A rod eye hangs on one side of a bracket, and this pin holds it there. Only the bracket supports the pin.

With zero at the middle of the eye, the bracket is 36 mm thick, from 33 to 69, and bored Ø40. A KMK 7 locknut, M35 x 1.5 and 9 mm thick, stands on its far face. In the eye, two taper roller bearings of bore 40 reach from -23.5 to +23.5, and a seal sleeve fills the space up to the bracket. The nut must clamp all of this. Behind the bearing at -23.5, a closed cap leaves a space of Ø63 and 5.5 mm depth; nothing can be reached from there.

Load: 11 kN across the pin in service, 27 kN in an emergency stop. Two per robot, 600 a year.

A pin held at one end bends most at the bracket's face, 33 mm from the load: 27 kN x 33 mm = 890 N m, which is 142 MPa on Ø40. In service it is 58 MPa. I turn it from heat-treated 42CrMo4.

The head has to live under the cap. It is Ø50 and 4 mm thick, so 1.5 mm stays free behind it, and it bears on the bearing's inner ring. From there one plain journal, 0.02 mm under 40, runs through bearings and sleeve and 26 mm into the bracket.

Since the head is out of reach, the pin is held at the other end: two Ø6 holes on a 20 mm circle take a face spanner while the locknut is turned. A taper leads from journal to thread. The pin is blackened.

The model, in CadQuery:

```python
"""Stub pin."""

from math import radians, tan
import cadquery as cq

FORK_GAP = 66
PIN_D = 40
SLEEVE_D = 50

SLIP = 0.04
BEARING_W = 19
CAGE_ROOM = 4
SHIM_COLLAR = 1
CUP_GAP = 2 * CAGE_ROOM + SHIM_COLLAR
STUB_EYE_W = 36


def chamfered(d, z0, z1, c=1):
    """The contour of a plain diameter with both ends chamfered; a negative c suits a bore."""
    return [(d / 2 - c, z0), (d / 2, z0 + abs(c)), (d / 2, z1 - abs(c)), (d / 2 - c, z1)]


NUT_THREAD = 35
NUT_H = 9
JOURNAL = PIN_D - SLIP / 2  # g6 in the bearings
BEARING_END = CUP_GAP / 2 + BEARING_W
STUB_NUT = FORK_GAP / 2 + STUB_EYE_W


def pin_contour(head_d, head_from, head_to, nut):
    """Head, journal, relief and the thread of the locknut."""
    r = NUT_THREAD / 2
    return chamfered(head_d, head_from, head_to, 0.5) + [(JOURNAL / 2, head_to), (JOURNAL / 2, nut - 10), (r, nut - 6), (r - 1.2, nut - 6),
                                                          (r - 1.2, nut - 2), (r, nut - 2), (r, nut + NUT_H + 1), (r - 1.2, nut + NUT_H + 2.2)]


def spanner_holes(nut, d=6, depth=8):
    """A face spanner holds the pin while its locknut is tightened."""
    drill = (
        cq.Workplane("XZ")
        .polyline([(0, -depth - d / 2 / tan(radians(118 / 2))), (d / 2, -depth), (d / 2, 0), (0, 0)])
        .close()
        .revolve(360, (0, 0, 0), (0, 1, 0))
        .translate((0, 0, nut + NUT_H + 2.2))
    )
    return drill.translate((10, 0, 0)).union(drill.translate((-10, 0, 0)))


STUB_PIN = pin_contour(SLEEVE_D, -BEARING_END - 4, -BEARING_END, STUB_NUT)

pin = (
    cq.Workplane("XZ")
    .polyline([(0, STUB_PIN[0][1]), *STUB_PIN, (0, STUB_PIN[-1][1])])
    .close()
    .revolve(360, (0, 0, 0), (0, 1, 0))
    .cut(spanner_holes(STUB_NUT))
)

result = pin
```
